- Where the cable enters a washed-down drum motor, this part joins the hollow stainless shaft to the gland nut. It squeezes one rubber ring against oil from inside and backs a second against water.
- Positions are from the shaft's end face, z outward.
- Shaft: 17 mm across, 13.5 mm over its two flats, M11 × 1 internal thread 9.5 mm deep, then a 10 mm bore to a floor at z = -12.5.
- Inner ring: 7.6 × 10 × 4 mm, on that floor, to be held at 3 mm high. A washer 0.5 mm thick lies between ring and nipple.
- Outer ring: the same size, held in the nut from z = 9 to 12.
- Nut: M11 × 1 over its first 5.5 mm, starting at z = 3.5 when tightened. It needs 1 mm of further travel for retightening.
- Cable: 7.6 mm, passing through.
- The gland is undone whenever the shaft seals are changed.
- Surroundings: water jets and cleaning foam, 5 to 40 °C.
- Quantity: 4,000 a year.

The inner ring has to end up 3 mm high however hard the fitter pulls, so a collar stops the nipple on the shaft's end. With 9 mm inside the shaft and the 0.5 mm washer, 12.5 - 9 - 0.5 leaves 3 mm.

On the other side the nipple also reaches 9 mm, where its end face backs the outer ring. The collar is 2.5 mm thick, which leaves the nut its 1 mm for retightening.

I turn it from C360 brass, which cuts freely and does not gall in a stainless thread that is undone at each seal change. Nickel plating, 5 µm thick, protects it from the cleaning foam.

The bore is 8 mm, 0.2 mm clear of the cable all round. Reliefs of 9.7 mm let both threads run out before the collar and leave a wall of 0.85 mm. The shaft thread engages over 5.5 mm, the nut over 3 mm.

Two flats, 16 mm across, take a second spanner, so that loosening the nut does not unscrew the nipple.

CAD program (CadQuery, mm):

```python
"""Connection nipple."""

import cadquery as cq

GLAND_BORE = 8
COLLAR_D, COLLAR_H, COLLAR_FLATS = 18, 2.5, 16
GLAND_THREAD = 11
GLAND_NECK = 9.7
NIPPLE_IN = 9
NIPPLE_OUT = 9
NOSE_L = 1.5
RELIEF_W = 2


def section(points):
    """Half section of a round piece from (diameter, z)."""
    return cq.Workplane("XZ").polyline([(d / 2, z) for d, z in points]).close()


NIPPLE_INNER = [(GLAND_NECK, -NIPPLE_IN), (GLAND_NECK, NOSE_L - NIPPLE_IN - 0.65), (GLAND_THREAD, NOSE_L - NIPPLE_IN),
                (GLAND_THREAD, -RELIEF_W), (GLAND_NECK, -RELIEF_W), (GLAND_NECK, 0), (COLLAR_D - 0.6, 0), (COLLAR_D, 0.3)]
NIPPLE_OUTER = [(COLLAR_D, COLLAR_H - 0.3), (COLLAR_D - 0.6, COLLAR_H), (GLAND_NECK, COLLAR_H), (GLAND_NECK, COLLAR_H + RELIEF_W),
                (GLAND_THREAD, COLLAR_H + RELIEF_W), (GLAND_THREAD, NIPPLE_OUT - NOSE_L), (GLAND_NECK, NIPPLE_OUT - NOSE_L + 0.65), (GLAND_NECK, NIPPLE_OUT)]

nipple = (
    section([(GLAND_BORE, -NIPPLE_IN), *NIPPLE_INNER, *NIPPLE_OUTER, (GLAND_BORE, NIPPLE_OUT)])
    .revolve(360, (0, 0, 0), (0, 1, 0))
    .intersect(cq.Workplane("XY").box(2 * COLLAR_D, COLLAR_FLATS, 2 * (NIPPLE_IN + NIPPLE_OUT)))
)

result = nipple
```
